An electric cylinder's screw runs in one sealed thrust bearing. We need the piece that holds the bearing's outer ring in its housing and also seats a rubber end stop. Annual need: 3,000.

Measure z from the bearing's front face, away from the bearing.
- Bearing: 30 mm outside. Only the outer ring, beyond 25 mm diameter, may be touched.
- Housing: plain 31 mm bore to z = 2, then M32 x 1 to z = 10.5.
- A turning washer, 16 mm in diameter, fills z = 0 to 3.5 on the axis; the 15.9 mm screw follows.
- End stop: ring 19 x 28 mm, 8 mm thick, bonded, its back at z = 6.
- Loads: 2,670 N from the bearing toward +z; 4 kN from the end stop toward -z.
- It must be tightened from the +z side before the screw is in.

The piece is a threaded ring, turned from free-cutting steel bar. Its face bears on the outer ring between 25 and 29.6 mm, 197 mm², so 2,670 N presses with 14 MPa, and the end stop's 4 kN with 20 MPa. Inside 25 mm the face is cut back 0.7 mm to stay off the seal and inner ring.

A plain nose, 29.6 mm in diameter and 1.4 mm long, enters the unthreaded bore. Behind it 4.4 mm of full M32 x 1 thread carries the pull; taking half the thread's cylinder as metal, that is about 13 MPa in shear. Thread locker keeps the ring from working loose.

For tightening, a 17 mm hexagon is broached right through, so no spanner holes are needed in the narrow rim. Its corners are 19.6 mm across, wider than the end stop's 19 mm bore, so the end stop is bonded in after the ring is tightened. A 17.3 mm bore guides the broach and clears the turning washer by 0.65 mm all round. The front has a recess 28.3 mm wide and 1.5 mm deep, which centres the end stop with its back at z = 6. Total length is 7.5 mm.

The model, in build123d:

```python
"""Bearing retainer."""

from build123d import *

EDGE = 0.5
RETAINER_THREAD = (32, 1)
SHOULDER_D = 25
RETAINER_L, RETAINER_KEY, RETAINER_PILOT, RETAINER_NOSE, RETAINER_NOSE_L = 7.5, 17, 17.3, 29.6, 1.4
BUMPER_SEAT = 1.5
BUMPER_PLAY = 0.3
REAR_BUMPER = (19, 28)
RING_RELIEF = 0.7  # keeps the face off the bearing's seal and inner ring


def profile(*points):
    """Half a section through the axis, from (diameter, z) points."""
    with BuildSketch(Plane.XZ) as half:
        Polygon(*[(d / 2, z) for d, z in points], align=None)
    return half.sketch


d, seat, seat_d = RETAINER_THREAD[0], RETAINER_L - BUMPER_SEAT, REAR_BUMPER[1] + BUMPER_PLAY
with BuildPart() as retainer:
    revolve(profile((SHOULDER_D, 0), (RETAINER_NOSE, 0), (RETAINER_NOSE, RETAINER_NOSE_L), (d, RETAINER_NOSE_L + (d - RETAINER_NOSE) / 2), (d, RETAINER_L - EDGE),
                    (d - 2 * EDGE, RETAINER_L), (seat_d, RETAINER_L), (seat_d, seat), (0, seat), (0, RING_RELIEF), (SHOULDER_D, RING_RELIEF)), Axis.Z)
    with BuildSketch():
        RegularPolygon(RETAINER_KEY / 2, 6, major_radius=False)
        Circle(RETAINER_PILOT / 2)
    extrude(amount=RETAINER_L, mode=Mode.SUBTRACT)

result = retainer.part
```
